The last moving part of a robot arm is the face to which customers bolt their tools. It must follow ISO 9409-1-125-6-M10: six M10 threads on a 125 mm circle, a 10 mm dowel hole on the same circle and an 80 mm pilot bore. Tool spigots enter by up to 7 mm.

Behind it is a reducer. From its output face as datum, + forward, a 36 mm spigot stands 5 mm high, among twelve M8 threads on a 64 mm circle. The tool face must lie at +25. The reducer's fixed case, 128 mm across, ends at -3, and screw heads on a 152 mm circle end at -6. Stay within 175 mm diameter.

For zeroing, a 6 mm gauge must enter the rim at +11, a quarter turn from the dowel. Tools weigh up to 165 kg; the bending moment is 921 N m and the torque peaks at 1,225 N m. It works in foam dust. Yearly need: 1,000.

The pilot, the spigot bore and both faces must run true to each other, so the part is turned from C45, then drilled, reamed and tapped. Blackening protects it without building up on the fits.

It is a disc of 160 x 25 mm. The 80 mm pilot is cut 16 mm deep so that the M8 heads, 8 mm high, lie inside it. A tool spigot that enters 7 mm still clears them by 1 mm. The 9 mm of floor that remains is what those screws clamp.

Torque passes by friction. Tightened to 37 N m, each M8 pulls about 23 kN, and twelve carry 12 x 23 x 0.15 x 0.032 = 1.33 kN m. That is only 8 % over the peak, so class 12.9 screws are a must. The bending moment adds about 4.8 kN to the worst screw, well below its preload.

The M10 threads go right through. Tool screws may enter by 25 mm at most: at 28 mm they would strike the reducer's fixed case and jam the axis. The rim has its reamed 6 mm gauge hole.

CAD program (OpenSCAD, mm):

```openscad
// Tool flange. The origin is the middle of the tool face, with z forward; the reducer's output face, the brief's datum, is at z = -25.

$fn = 192;
eps = 0.01;

LEAD_IN = 0.5;  // chamfer on seats, spigots and shaft ends

HAND_LENGTH = 225;
T_OUTPUT = 200;
BACK = T_OUTPUT - HAND_LENGTH;

// ISO 9409-1-125-6-M10: 8 of the recess are free over the screw heads
FLANGE_D = 160;
BORE_D = 36;
RECESS_D = 80;
RECESS_FLOOR = -16;

FLANGE_SCREWS = 12;
FLANGE_SCREW_CIRCLE = 64;
FLANGE_SCREW_CLEARANCE = 9;  // ISO 273, medium
FLANGE_SCREW_GRIP = 9;

MOUNT_SCREWS = 6;
MOUNT_CIRCLE = 125;
MOUNT_SCREW_D = 10;
MOUNT_THREAD = 29;

MOUNT_DOWEL_D = 10;
MOUNT_DOWEL_DEPTH = 12;

GAUGE_D = 6;
GAUGE_DEPTH = 8;
GAUGE_Z = -14;


// Places on a pitch circle: so many, evenly spaced astride the x axis.
module circle_of(diameter, count) {
    for (k = [0 : count - 1])
        rotate([0, 0, (k + 0.5) * 360 / count])
            translate([diameter / 2, 0, 0])
                children();
}

// A drilled hole, sunk against z, with a conical point.
module hole(d, depth) {
    r = d / 2;
    rotate_extrude()
        polygon([[0, eps], [r, eps], [r, -depth], [0, -depth - r * tan(20)]]);
}

// The turned shape, with a lead-in on each square outer corner.
module turned() {
    outer = FLANGE_D / 2;
    bore = BORE_D / 2;
    recess = RECESS_D / 2;
    rotate_extrude()
        polygon([
            [bore + LEAD_IN, BACK],
            [outer - LEAD_IN, BACK],
            [outer, BACK + LEAD_IN],
            [outer, -LEAD_IN],
            [outer - LEAD_IN, 0],
            [recess + LEAD_IN, 0],
            [recess, -LEAD_IN],
            [recess, RECESS_FLOOR],
            [bore + LEAD_IN, RECESS_FLOOR],
            [bore, RECESS_FLOOR - LEAD_IN],
            [bore, BACK + LEAD_IN]
        ]);
}

// A reamed zeroing hole: with its axis at zero, it lines up with its mate across the joint, and a gauge goes into both.
module gauge() {
    translate([0, FLANGE_D / 2, GAUGE_Z])
        rotate([-90, 0, 0])
            hole(GAUGE_D, GAUGE_DEPTH);
}

difference() {
    turned();

    translate([0, 0, RECESS_FLOOR])
        circle_of(FLANGE_SCREW_CIRCLE, FLANGE_SCREWS)
            hole(FLANGE_SCREW_CLEARANCE, FLANGE_SCREW_GRIP + 1);

    circle_of(MOUNT_CIRCLE, MOUNT_SCREWS)
        hole(MOUNT_SCREW_D, MOUNT_THREAD);

    translate([MOUNT_CIRCLE / 2, 0, 0])
        hole(MOUNT_DOWEL_D, MOUNT_DOWEL_DEPTH);

    gauge();
}
```
